Two slotted optical switches ride on a needle slider, and this fixed part interrupts them. Measure from the side plate's inner face (x = 0), the carriage's top (y = 0) and the lift screw's height (z = 0). The slots are 3 mm wide about x = -6.6 and open downward, with tips at z = 8.3 and floor at z = 12.8.

At the top of the stroke the beams stand at y = 51 and 61, and they travel 46 mm toward y = 0. The first must go dark after 1 mm, the second after 11 mm. The slider's lug passes beneath, up to z = 5.5, and its wing sweeps z = 2 to 5.5 beyond y = 19, over the side plate too.

The side plate offers a recess 2 mm deep with its floor at z = -6.5, and M2.5 threads at y = 31 and 38, z = -9.5, in a pocket down to z = -13.5. The slider needs half of that recess. 800 a year, no load.

The flag must start beside the slider, cross over it and stand up into the slots, all in gaps of a few millimetres. Only thin sheet fits, so I use 1 mm stainless 304, laser-cut, with two bends of 1 mm radius.

One end at y = 50 serves both switches, because the beams start 1 and 11 mm behind it. The blade begins at y = 1.5, so both stay dark to the end of the stroke. It has 1 mm of air on each side and stops 0.5 mm below the slots' floor.

The strip that crosses over lies at z = 6.2 to 7.2: 0.7 mm above the lug and 1.1 mm below the switches' tips. Past y = 25 it narrows to a rib that stiffens the blade.

The leg stands on the recess floor, which sets the height before the screws are tight. Its upper part ends at y = 14, and the screwed heel stays below z = 0.5, both out of the wing's way.

CAD program (CadQuery, mm):

```python
"""Lift vane."""

import math

import cadquery as cq

THREADS = {2: (0.4, 2.4, 3.8, 1.5, 4.4), 2.5: (0.45, 2.9, 4.5, 2, 5), 3: (0.5, 3.4, 5.5, 2.5, 6.2), 4: (0.7, 4.5, 7, 3, 7.6)}
FOAM_T, PLATE_T = 3, 3
BEAM_T = 8
BEAM_Y = FOAM_T + PLATE_T
SEAT_Y = BEAM_Y + BEAM_T
RAIL_X = 32
BLOCK_H = 13
LIFT_X, LIFT_Z = -34, 40
CARRIAGE_AT = cq.Vector(RAIL_X, SEAT_Y + BLOCK_H, LIFT_Z)
CARRIAGE_T = 6
LIFT_OVERRUN = 1
LIFT_W = 40
REAR_AT = cq.Vector(LIFT_X, 122, LIFT_Z)
SLIDER_AT = REAR_AT - cq.Vector(0, LIFT_OVERRUN, 0)
YOKE_ARMS = (25, 31)
YOKE_STEP = -6
SLIDER_Z = (-11, 10.4)
LUG_H = 11
BOSS_H = 3.6
SIDE_AT = cq.Vector(LIFT_X + LIFT_W / 2, CARRIAGE_AT.y + CARRIAGE_T, LIFT_Z)
SIDE_HEAD = 14
SIDE_ROOM, SIDE_FLOOR = 2, YOKE_STEP - 0.5  # a recess for the slider's lug and the lift vane
SLIDER_BOARD_AT = SLIDER_AT + cq.Vector(0, 0, SLIDER_Z[1] + BOSS_H)
LIFT_SWITCH, LIFT_SWITCH_SLOT = (5.5, 4, 5.7), (3, 4.5)  # the tallest housing on the TCPT1350's footprint: across, along and high; its slot's width and depth
SLOT_FLOOR, BLADE_GAP = SLIDER_BOARD_AT.z - LIFT_SWITCH[2] + LIFT_SWITCH_SLOT[1], 0.5  # the blade runs this close to the slots' floor, so it crosses the beam of a low housing too
BLADE_X = 13.4
BLADE_END = -38
VANE_T, VANE_R, VANE_Z = 1, 1, LUG_H / 2 + 0.7
VANE_Y, VANE_EDGE = (1.5, YOKE_ARMS[1] - CARRIAGE_T), -0.5
VANE_BLADE_X, VANE_BLADE_END, VANE_BLADE_TOP, VANE_RIB = BLADE_X - LIFT_W / 2, SLIDER_AT.y + BLADE_END - SIDE_AT.y, SLOT_FLOOR - BLADE_GAP - SIDE_AT.z, -3
VANE_HEEL_Y, VANE_HEEL_Z, VANE_SCREWS = (26.5, 42.5), (-13, 0.5), [(31, -9.5), (38, -9.5)]


def sheet(plane, offset, *corners):
    """A flat of the vane through corners (u, v) or (u, v, radius)."""
    body = cq.Workplane(plane).workplane(offset=offset).polyline([c[:2] for c in corners]).close().extrude(VANE_T)
    for u, v, radius in (c for c in corners if len(c) == 3):
        corner = body.plane.toWorldCoords((u, v, VANE_T / 2))
        body = body.edges(cq.selectors.NearestToPointSelector(corner.toTuple())).fillet(radius)
    return body


def bend(centre, quadrant, end):
    """A quarter ring about centre (x, z) that lies toward the quadrant's two signs, from the vane's front to end."""
    (sx, sz), inner, outer = quadrant, VANE_R, VANE_R + VANE_T
    mid = math.sqrt(0.5)
    return (
        cq.Workplane("XZ", origin=(centre[0], end, centre[1]))
        .moveTo(sx * inner, 0)
        .lineTo(sx * outer, 0)
        .threePointArc((sx * outer * mid, sz * outer * mid), (0, sz * outer))
        .lineTo(0, sz * inner)
        .threePointArc((sx * inner * mid, sz * inner * mid), (sx * inner, 0))
        .close()
        .extrude(end - VANE_Y[0])
    )


VANE_BENDS = (VANE_BLADE_X + VANE_T / 2 + VANE_R, VANE_Z + VANE_T + VANE_R), (SIDE_ROOM - VANE_T - VANE_R, VANE_Z - VANE_R)  # the centres of the blade's and the leg's


def vane_strip():
    """The flat between the two bends."""
    (left, _), (right, _), (front, back) = *VANE_BENDS, VANE_Y
    return sheet(
        "XY", VANE_Z,
        (left, front), (right, front), (right, SIDE_HEAD), (VANE_EDGE, SIDE_HEAD), (VANE_EDGE, back, 0.5),
        (VANE_RIB, back, 0.5), (VANE_RIB, VANE_BLADE_END, 0.5), (left, VANE_BLADE_END),
    )


def vane_blade():
    """u is y, v is z."""
    front, low = VANE_Y[0], VANE_BENDS[0][1]
    return sheet(
        "YZ", VANE_BLADE_X - VANE_T / 2,
        (front, low), (VANE_BLADE_END, low), (VANE_BLADE_END, VANE_BLADE_TOP), (front, VANE_BLADE_TOP),
    )


def vane_leg():
    """u is y, v is z; the slider's wing passes over the heel."""
    front, top, (near, far), (low, heel) = VANE_Y[0], VANE_BENDS[1][1], VANE_HEEL_Y, VANE_HEEL_Z
    leg = sheet(
        "YZ", SIDE_ROOM - VANE_T,
        (front, top), (front, SIDE_FLOOR, 1), (near, SIDE_FLOOR, 0.5), (near, low, 3),
        (far, low, 3), (far, heel, 3), (SIDE_HEAD, heel, 1), (SIDE_HEAD, top),
    )
    screws = cq.Workplane("YZ").pushPoints(VANE_SCREWS).circle(THREADS[2.5][1] / 2).extrude(SIDE_ROOM + 1)
    return leg.cut(screws)


result = (
    vane_strip()
    .union(bend(VANE_BENDS[0], (-1, -1), VANE_BLADE_END))
    .union(bend(VANE_BENDS[1], (1, 1), SIDE_HEAD))
    .union(vane_blade())
    .union(vane_leg())
)
```
